The front ball bearing of a sealed servo motor sits in an aluminium flange that gets hot. It needs a seat that stays true and tight. Measure from the floor of the flange's bore.

- Flange bore: 98 mm across, 29 mm deep, open toward the rotor. The wall round it is 5 mm thick over the 20 mm next to the open end, and solid flange beyond. The floor has a 42 mm hole for the shaft.
- Bearing: 40 x 90 x 23 mm, from 6 to 29 mm. Its outer ring must be able to slide.
- A wave spring, 78 mm inside and 89.7 mm outside, works in a 3 mm gap in front of the bearing and pushes with 300 N. It must not rub on aluminium.
- A plate on the rotor spins 4 mm beyond the bore's open end.
- Radial load 2.5 kN; flange up to 140 °C.
- 200 a year.

Aluminium grows away from steel by 11.4 µm per metre and kelvin, so a 90 mm seat cut straight into the flange would open by about 0.1 mm over 100 K. A C45 steel ring holds back most of that.

Its outside is 98.16 mm. The 0.16 mm of interference is used up only after 0.16 / (98 x 0.0000114) = 143 K, at about 160 °C, so it still grips at 140. The wall is 4 mm thick.

The seat is 90.02 mm, a small play that lets the outer ring slide. A 3 mm lip at the floor, open to 76 mm, carries the whole width of the spring and leaves its 3 mm gap.

The ring is turned from thick-walled tube and ground. Shrinking it in closes the seat slightly, so the seat is honed back to size afterwards. Heat undoes part of that closing. By stiffness (GPa x mm of wall), the ring takes 70 x 5 / (70 x 5 + 210 x 4) = 29% of the interference in the flange's 5 mm wall. From 20 to 140 °C, 98 x 0.0000114 x 120 = 0.134 mm of interference is lost, so the seat opens by 0.29 x 0.134 = 0.04 mm, and somewhat more toward the solid floor. The play grows from 0.02 to about 0.06 mm, where a seat cut straight into the flange would have 0.14 mm. A 1 mm chamfer leads it into the flange.

The model, in CadQuery:

```python
"""Front liner."""

import cadquery as cq

FLANGE_T = 36
Z_BODY = -FLANGE_T
LEAD = 0.5  # lead-in chamfer
LINER_SHRINK = 0.16  # of a bearing's liner: it grips up to about 160 C
FRONT_BEARING = (40, 90, 23, 56, 75)
LINER_PLAY = 0.02
LINER_LIP = 3
FRONT_LINER_D = 98
FRONT_LIP_D = 76
WAVE_GAP = 3
Z_FRONT_BEARING = Z_BODY  # its rear face
Z_WAVE = Z_FRONT_BEARING + FRONT_BEARING[2]
Z_FRONT_LINER = Z_WAVE + WAVE_GAP + LINER_LIP

FRONT_LINER_L = Z_FRONT_LINER - Z_BODY


def liner_outline(bearing, outside, lip, length):
    """z = 0 is the end with the lip."""
    seat, outer = (bearing[1] + LINER_PLAY) / 2, (outside + LINER_SHRINK) / 2
    return [
        (lip / 2, 0),
        (outer - 1, 0),
        (outer, 1),
        (outer, length),
        (seat + LEAD, length),
        (seat, length - LEAD),
        (seat, LINER_LIP),
        (lip / 2, LINER_LIP),
    ]


FRONT_LINER = liner_outline(FRONT_BEARING, FRONT_LINER_D, FRONT_LIP_D, FRONT_LINER_L)

liner = cq.Workplane("XZ").polyline(FRONT_LINER).close().revolve(360, (0, 0, 0), (0, 1, 0))

result = liner
```
